- A machine's cast iron base, 1,000 mm wide, rests on two parallel bearers of a welded tube frame. This part is the seat between one bearer and the base.
- Datum: middle of the bearer's top face.
- Bearer: 100 wide, corner radius 15, 1,017 long, wall 10, welded at both ends to the frame's side rails. It has an M10 thread 450 to each side of the middle, on its centre line.
- Base: its underside lies 6 above the bearer. It bears mainly on corner pads that begin about 428 from the middle, and its M10 screws come down through the seat.
- Both seats must end in one plane, or the screws will bend the base, which carries parts that work to 25 µm. Allow 4 mm for the frame's distortion.
- Load: about 600 kg (estimate) on both, 600 x 9.81 = 5.9 kN, unevenly shared.
- 600 a year, for indoor use.

A welded frame is never flat enough for a precise base, so something on it must be machined after welding. If that were the bearer itself, up to 4 mm would come off the 10 mm wall that holds the M10 threads. I weld a separate strip on top and mill that.

The strip is sawn from S235 flat bar, 60 x 10 mm, which welds readily to the tube. After welding, both strips are milled in one setting to a common plane. With 4 mm of stock gone, 6 mm remain.

It is 60 mm wide on the bearer's 70 mm flat, which leaves 5 mm along each side for the weld. At 980 mm long it ends 18.5 mm short of the bearer's ends and so stays off the seams to the side rails, yet it reaches under the base's corner pads.

Two 11 mm holes, 900 mm apart, pass the M10 screws with 1 mm of play.

The part in FreeCAD (millimetres):

```python
"""Base seat."""

import FreeCAD as App
import Part
from FreeCAD import Vector

CLEARANCE = {10: 11}


def pair(apart, middle=0):
    return (middle - apart / 2, middle + apart / 2)


BASE_SEAT = (980, 60, 6)


def make_base_seat():
    length, width, height = BASE_SEAT
    seat = Part.makeBox(length, width, height, Vector(-length / 2, -width / 2, 0))
    holes = [Part.makeCylinder(CLEARANCE[10] / 2, height + 2, Vector(x, 0, -1)) for x in pair(900)]
    return seat.cut(holes)


result = make_base_seat()
Part.show(result)
```
